A robotic mower's drive wheel needs a rim between its motor hub and a tyre of thermoplastic rubber that is moulded onto it. With the hub's outer face as datum and outward as plus, the hub has a 29 mm spigot, four M4 threads on a 37 mm radius and a body 104 mm across behind the face, and behind that a flange 118 mm across, whose screw bosses end at -38 mm; the tyre's bore is 203 mm, from -38 to +3.5 mm, and on the outside sit a trim ring with a 116 mm bore and a trim cross held by four 2.9 mm screws from behind, on a 69 mm radius. It carries 440 N on landing, at the tyre's middle (-15.5 mm), and 9 N·m of drive, in wet grass and sun, and 60,000 are made a year for two wheels per machine.

The tyre decides the material: thermoplastic rubber bonds to polypropylene in the mould, so no glue or groove is needed. PP also shrugs off wet grass, but plain PP turns brittle in the sun, so the grade must be UV-stabilised.

The rim is a drum and a web, both 3.5 mm thick. The load acts 15.5 mm behind the web and would tilt the drum, so a hoop clear of the hub's body and twelve radial ribs, 2.2 mm thick, tie drum and web together. The bore of 29.3 mm centres the wheel on the spigot. Four M4 screws clamp the web to the hub, and the drive loads each by only 9,000 / 37 / 4 = 61 N.

A shallow raised bead in the web centres the trim ring, with 0.3 mm to spare, and four 3.4 mm holes pass the trim's screws. Drum and ribs draw toward the open inner side, so the mould needs no slides.

The part in build123d (millimetres):

```python
"""Wheel rim. z runs outward along the axle; the hub's outer face, the datum, is at z = WEB_Y (192)."""

import math
from build123d import *

WALL = 3.5  # wall of drum and web
DRAFT = 1.5
CLEAR_D = 4.6
SMALL_CLEAR_D = 3.4
NOSE_X = 400
DRUM_R = 101.5
WHEEL_IN = 154
WEB_Y = 192
RING_BORE_R = 58
BEAD_R = 50
CAP_SCREW_R, WHEEL_SCREW_R, WHEEL_RIBS = 69, 37, 12
HUB_FLANGE_D = 118
HUB_NOSE_D = 29


def tan(degrees):
    return math.tan(math.radians(degrees))


def polar(r, degrees):
    return r * math.cos(math.radians(degrees)), r * math.sin(math.radians(degrees))


def circle_of(r, count, start=0):
    return [polar(r, start + k * 360 / count) for k in range(count)]


def shifted(corners, off, closed=True):
    """Corners (x, y, radius), counter-clockwise, moved outward by off."""
    out, points = [], [Vector(c[0], c[1]) for c in corners]
    for k, (p, corner) in enumerate(zip(points, corners)):
        a, b = (p - points[k - 1]).normalized(), (points[(k + 1) % len(points)] - p).normalized()
        if not closed:
            a, b = (b if k == 0 else a), (a if k == len(points) - 1 else b)
        q = p + Vector(a.Y + b.Y, -a.X - b.X) * (off / (1 + a.dot(b)))
        out.append((q.X, q.Y, corner[2] and max(corner[2] + off * math.copysign(1, a.cross(b).Z), 0.3)))
    return out


def outline(corners, off=0):
    """A closed wire of lines and corner arcs."""
    corners = shifted(corners, off)
    points, turns = [Vector(x, y) for x, y, _ in corners], []
    for k, (p, (_, _, r)) in enumerate(zip(points, corners)):
        a, b = (points[k - 1] - p).normalized(), (points[(k + 1) % len(points)] - p).normalized()
        half = math.acos(a.dot(b)) / 2
        turns.append((p + a * (r / math.tan(half)), p + (a + b).normalized() * (r / math.sin(half) - r), p + b * (r / math.tan(half))) if r else (p,))
    edges = []
    for turn, following in zip(turns, turns[1:] + turns[:1]):
        edges += [Edge.make_three_point_arc(*turn)] if len(turn) > 1 else []
        edges.append(Edge.make_line(turn[-1], following[0]))
    return Wire(edges)


def stack(corners, *levels):
    """A solid through one outline at several levels (z, outward offset, and a tilt about x = NOSE_X, which this part doesn't use)."""
    return Solid.make_loft([Pos(NOSE_X, 0, z) * Rot(0, -sum(rake), 0) * Pos(-NOSE_X, 0) * outline(corners, off) for z, off, *rake in levels], ruled=True)


def drafted(corners, z0, z1, off=0, draft=DRAFT):
    """The outline holds at z0, and narrows toward z1."""
    return stack(corners, (z0, off), (z1, off - abs(z1 - z0) * tan(draft)))


def turned(points):
    """A section (r, z, and a corner radius if it has one), revolved about z."""
    return Solid.revolve(Plane.XZ * Face(outline([(*p, 0)[:3] for p in points])), 360, Axis.Z)


def pin(x, y, d, z0, z1, draft=0.75):
    """A boss or a cored hole: d across at z0, narrowing toward z1."""
    at, high = Plane((x, y, z0), x_dir=(1, 0, 0), z_dir=(0, 0, z1 - z0)), abs(z1 - z0)
    return Solid.make_cone(d / 2, d / 2 - high * tan(draft), high, at) if draft else Solid.make_cylinder(d / 2, high, at)


def rod(x, y, d, z0, z1):
    return pin(x, y, d, z0, z1, 0)


def slot(a, b, w):
    """Corners of a round-ended bar from a to b."""
    along = (Vector(*b) - Vector(*a)).normalized() * (w / 2)
    side = Vector(-along.Y, along.X)
    return [(p.X, p.Y, w * 0.48) for p in (Vector(*a) - along - side, Vector(*b) + along - side, Vector(*b) + along + side, Vector(*a) - along + side)]


def rib(a, b, t, z0, z1):
    """A rib from a to b: t thick at its crest z1, thicker at its root z0."""
    return drafted([(x, y, 0) for x, y, _ in slot(a, b, t)], z1, z0, draft=-0.6)


def holes(spots, d, z0, z1):
    add([rod(x, y, d, z0, z1) for x, y in spots], mode=Mode.SUBTRACT)


face = WEB_Y + WALL
with BuildPart() as rim:
    add(turned([(HUB_NOSE_D / 2 + 0.15, WEB_Y), (BEAD_R + 1, WEB_Y), (BEAD_R + 1.6, WEB_Y + 1.5), (RING_BORE_R - 2.6, WEB_Y + 1.5), (RING_BORE_R - 2, WEB_Y), (DRUM_R - WALL - 0.6, WEB_Y, 2), (DRUM_R - WALL, WHEEL_IN), (DRUM_R, WHEEL_IN), (DRUM_R - 0.6, face),
                (RING_BORE_R - 0.3, face), (RING_BORE_R - 0.9, face + 1.5), (BEAD_R + 0.6, face + 1.5), (BEAD_R, face), (HUB_NOSE_D / 2 + 0.15, face)]))
    add(turned([(HUB_FLANGE_D / 2 + 1.6, WHEEL_IN + 6), (HUB_FLANGE_D / 2 + 4, WHEEL_IN + 6), (HUB_FLANGE_D / 2 + 4.4, WEB_Y + 1), (HUB_FLANGE_D / 2 + 1.2, WEB_Y + 1)]))
    add([rib(polar(HUB_FLANGE_D / 2 + 3.6, a), polar(DRUM_R - 3, a), 2.2, WEB_Y + 1, WHEEL_IN + 8) for a in ((k + 0.5) * 360 / WHEEL_RIBS for k in range(WHEEL_RIBS))])
    holes(circle_of(WHEEL_SCREW_R, 4), CLEAR_D, WEB_Y - 1, face + 1)
    holes(circle_of(CAP_SCREW_R, 4), SMALL_CLEAR_D, WEB_Y - 1, face + 1)

result = rim.part
```
